Customers push 3/8 inch hose (9.5 mm bore) onto our bath circulator. The machine offers stainless elbows with a female 1/4-18 NPT thread that takes 8.5 mm of a male end. Design the tail that screws into the elbow and holds the hose.

The hose carries 10 L/min of water, glycol or silicone oil between -30 and 200 °C, at under 0.5 bar. The user adds a clamp. Expect the hose to be pulled off and pushed on many times, and tugged sideways with 50 N. Each machine has two, which makes 4,000 a year.

The tail has to grip the hose and yet leave a wide bore. I set the bore at 7 mm. At 10 L/min that gives 4.3 m/s and about 0.09 bar of velocity head.

The tail is 18 mm long. Its root is 9.5 mm, the hose's own bore, and its crests are 10.5 mm, so they stretch the hose by a tenth. The outer tooth slopes towards the tip and has a square step towards the elbow. The hose slides on easily and catches when pulled. The groove behind that step gives the clamp a place to bite.

It is turned from 15 mm hexagon bar, of which 5 mm stays for the spanner. The NPT end is 13 mm long with a 3 mm relief for the threading tool.

Stainless 303 machines well and stands the liquids and repeated hose changes. With 50 N at the tip, the relief sees 50 × 26 / 125 mm³ = 10 MPa.

The part in OpenSCAD (millimetres):

```openscad
// Hose barb.

$fn = 96;

eps = 0.01;

NPT_D = 13.7;
NPT_TAPER = 1 / 16;
NPT_CONE = 7;
// (diameter, z), from the tip of the thread
NPT_NOSE = [[NPT_D - 2.8, 0], [NPT_D - (NPT_CONE - 1.2) * NPT_TAPER, -1.2], [NPT_D, -NPT_CONE]];

BARB_AF = 15;
BARB_HEX = 5;
BARB_THREAD = 13;
BARB_STEP = 6;
BARB_ROOT = 9.5;
BARB_CREST = 10.5;
BARB_BORE = 7;

RELIEF_D = 11.4;
RELIEF_L = 3;

// A round piece from its outline of (diameter, z).
module turned(profile) {
    rotate_extrude()
        polygon([for (p = profile) [p[0] / 2, p[1]]]);
}

module hexagon(af, start, end) {
    translate([0, 0, start])
        cylinder(d = af / cos(30), h = end - start, $fn = 6);
}

// Outline of a 1/4-18 NPT male end, from its tip up to its shoulder at z = 0.
function pipe_thread(length) = concat(
    [for (p = NPT_NOSE) [p[0], -length - p[1]]],
    [[NPT_D, -RELIEF_L], [RELIEF_D, -RELIEF_L], [RELIEF_D, 0]]
);

BARB_TEETH = [
    [BARB_CREST, BARB_HEX],
    [BARB_CREST, BARB_HEX + BARB_STEP],
    [BARB_ROOT, BARB_HEX + 2 * BARB_STEP - 2],
    [BARB_ROOT, BARB_HEX + 2 * BARB_STEP],
    [BARB_CREST, BARB_HEX + 2 * BARB_STEP],
    [BARB_ROOT, BARB_HEX + 3 * BARB_STEP]
];
BARB_TOP = BARB_HEX + 3 * BARB_STEP;

difference() {
    union() {
        turned(concat([[0, -BARB_THREAD]], pipe_thread(BARB_THREAD), BARB_TEETH, [[0, BARB_TOP]]));
        hexagon(BARB_AF, 0, BARB_HEX);
    }
    translate([0, 0, -BARB_THREAD - eps])
        cylinder(d = BARB_BORE, h = BARB_THREAD + BARB_TOP + 2 * eps);
}
```
